- The pin carries the swing arm with the load wheels in one fork of a pallet truck. The arm turns through 68 degrees at each lift.
- Datum: the fork's centre line, measured along the pin.
- Bushes in the fork: 22 mm bore, 10 mm long, from 65.2 to 75.2 mm on each side. They are PTFE-lined and need a smooth mate.
- The arm's cheeks, 14 mm thick and centred at 57.5 mm on each side, are reamed to 22 mm. One cheek has an upright 5 mm hole through the pin's axis. A roller with a 22.5 mm bore runs on the pin's middle 68 mm.
- The fork is 160 mm wide, and nothing may stand out of its sides. The pin goes in from outside.
- Load: 19.6 kN along the fork and 7 kN upwards, shared by both ends.
- The pin must turn with the arm, so that only the bushes wear.
- No greasing; 4,000 a year.

Together the loads make 20.8 kN, or 10.4 kN at each end. On a bush of 22 × 10 mm that is 47 MPa.

Between the middle of the bush and the middle of the cheek the pin bends over 12.7 mm. The cross-hole turns with the arm; taken out of the section in its worst direction, it gives at most about 210 MPa. It repeats at every lift, so the pin is 42CrMo4, hardened and tempered. It is then ground, because the PTFE lining wears quickly on a rough pin.

The diameter is 21.92 mm, 0.08 mm under the bores, so it slides in by hand. At 154 mm long it fills both bushes and ends 3 mm inside each of the fork's faces. The ends have 1 mm chamfers to find the second bush.

A 5 mm cross-hole, 57.5 mm from the middle, takes a spring pin through the cheek. One is enough to make the pin turn with the arm and to keep it from sliding out.

CAD program (FreeCAD, mm):

```python
"""Pivot pin."""

import FreeCAD as App
import Part
from FreeCAD import Vector

PLAY = 0.08
FORK_W = 160
PIVOT_D = 22
CHEEK_Y = 57.5
LOCK_PIN_D = 5


def pin(d, length, edge=1):
    """A chamfered pin, centred on the origin."""
    body = Part.makeCylinder(d / 2, length, Vector(0, 0, -length / 2))
    rims = [e for e in body.Edges if isinstance(e.Curve, Part.Circle)]
    return body.makeChamfer(edge, rims)


lock_pin_hole = Part.makeCylinder(
    LOCK_PIN_D / 2,
    2 * PIVOT_D,
    Vector(0, -PIVOT_D, -CHEEK_Y),
    Vector(0, 1, 0),
)

result = pin(PIVOT_D - PLAY, FORK_W - 6).cut(lock_pin_hole)
Part.show(result)
```
